We need the fixed pin on which a crank's plastic hand grip turns. The grip is 93 mm long. Its bore is 13.3 mm at the root; 73 mm from the root it steps out to 18.3 mm and stays open to the outer end. The step is where the pin holds the grip on, and the grip needs 2 mm of end float for swelling.

At the root comes a loose washer, 1.6 mm thick with a 10.5 mm bore, then the crank arm, 10 mm thick with a plain 10.1 mm hole, then a thin M10 nut, 5 mm high. Whoever tightens the nut can reach the pin only through the grip's open end.

In a jam the hand puts 152 N on the middle of the grip, 49 mm from the arm's face. Juice and damp are normal. The run is 5,000 a year.

The highest stress is where the stud enters the arm: 152 N x 49 mm is 7.4 N m, and on a plain 10 mm section that makes 76 MPa. On the root of an M10 thread it would be near 140 MPa. So the first 9 mm of the stud stay plain and the thread starts inside the arm, with no groove at the shoulder.

The shank is 13 mm across and 75 mm long, 2 mm more than the grip's step needs. The head is 18 mm across and 6 mm high and runs in the wider bore. The stud is 19 mm long, enough for washer, arm and nut with about 2 mm to spare. A slot across the head, 2 mm wide and 2.5 mm deep, takes a screwdriver through the grip's open end while the nut is tightened.

Stainless 303 resists the juice and cuts freely, which suits a piece turned from bar.

The part in CadQuery (millimetres):

```python
"""Grip spindle."""

import cadquery as cq

M10 = 10
SPINDLE_D, SPINDLE_L = 13, 75
SPINDLE_STUD = 19
SPINDLE_HEAD, SPINDLE_SLOT = (18, 6), (2, 2.5)  # across and deep

spindle = (
    cq.Workplane("XY")
    .circle(SPINDLE_D / 2)
    .extrude(SPINDLE_L)
    .faces("<Z")
    .workplane()
    .circle(M10 / 2)
    .extrude(SPINDLE_STUD)
    .faces("<Z")
    .edges()
    .chamfer(1)
    .faces(">Z")
    .workplane()
    .circle(SPINDLE_HEAD[0] / 2)
    .extrude(SPINDLE_HEAD[1])
    .faces(">Z")
    .workplane()
    .rect(SPINDLE_HEAD[0] + 2, SPINDLE_SLOT[0])
    .cutBlind(-SPINDLE_SLOT[1])
)

result = spindle
```
